Rain must not enter the camera head of a patrol robot between its shell and the front plate. The shell's front rim is an eight-sided outline with rounded corners, 122 mm wide and 130 mm high. A step 0.8 mm deep runs round it, open to the outside and cut 3.3 mm wide. The wall is only 3 mm thick, measured across the rim, so the step has an inner edge only at the four screw bosses and is open to the inside between them. Along the top the wall rises 21 mm in the first 16 mm behind the rim. The front plate is 1 mm smaller all round and is pulled by four M3 screws against solid bosses inside the step, so the gap there is always 0.8 mm. The head stands in sun and frost, and the plate comes off for camera service. Sixty heads are built a year.

The gap is fixed at 0.8 mm by the bosses, so the seal's thickness sets its squeeze. A flat ring of 1 mm sheet is pressed by 0.2 mm, or 20 %, which closes small unevenness without bowing the plate between four small screws.

EPDM stands sun, ozone and frost, and survives being opened for service.

The ring follows the shell's outline and is 3.2 mm wide, so it drops into the step with 0.1 mm of play at the bosses, which alone keep it from slipping inward. It stays outside the bosses and needs no screw holes. Only the width that lies between plate and rim does the sealing: about 2 mm at the bottom and 1.6 mm at the sides. Along the top the sloping wall lies 1.05 mm higher at the step's floor than at the rim, which leaves only 0.95 mm, and about 1.1 mm halfway round the two upper corners. That is too thin where the rain lands, as play in the screw holes and the tolerances of shell and plate eat into it. Before the shell is made, its wall must be thickened inward by 1.3 mm along the top and round both upper corners, right behind the step; the ring is then pressed over 2.2 mm there.

It is cut from sheet by laser straight from the outline, because 60 a year don't pay for a die.

The model, in CadQuery:

```python
"""Face gasket."""

import cadquery as cq

GASKET = 1
GASKET_W = 3.2

# half, top, bottom, top_x, bottom_x, high, low
FACE_ROW = (61, 58, -72, 40, 38, 30, -48)


def both(points):
    """An outline that is symmetric in x, from its right half."""
    return [*points, *[(-x, y) for x, y in reversed(points)]]


def face_plate(inset=0.0):
    """The face outline, inset and with all of its corners rounded, as a plate."""
    half, top, bottom, top_x, bottom_x, high, low = FACE_ROW
    k = inset / 2
    corners = both([(bottom_x - k, bottom + inset), (half - inset, low + k), (half - inset, high - k), (top_x - k, top - inset)])
    return cq.Workplane("XY").polyline(corners).close().extrude(GASKET).edges("|Z").fillet(18 - inset)


result = face_plate().cut(face_plate(GASKET_W))
```
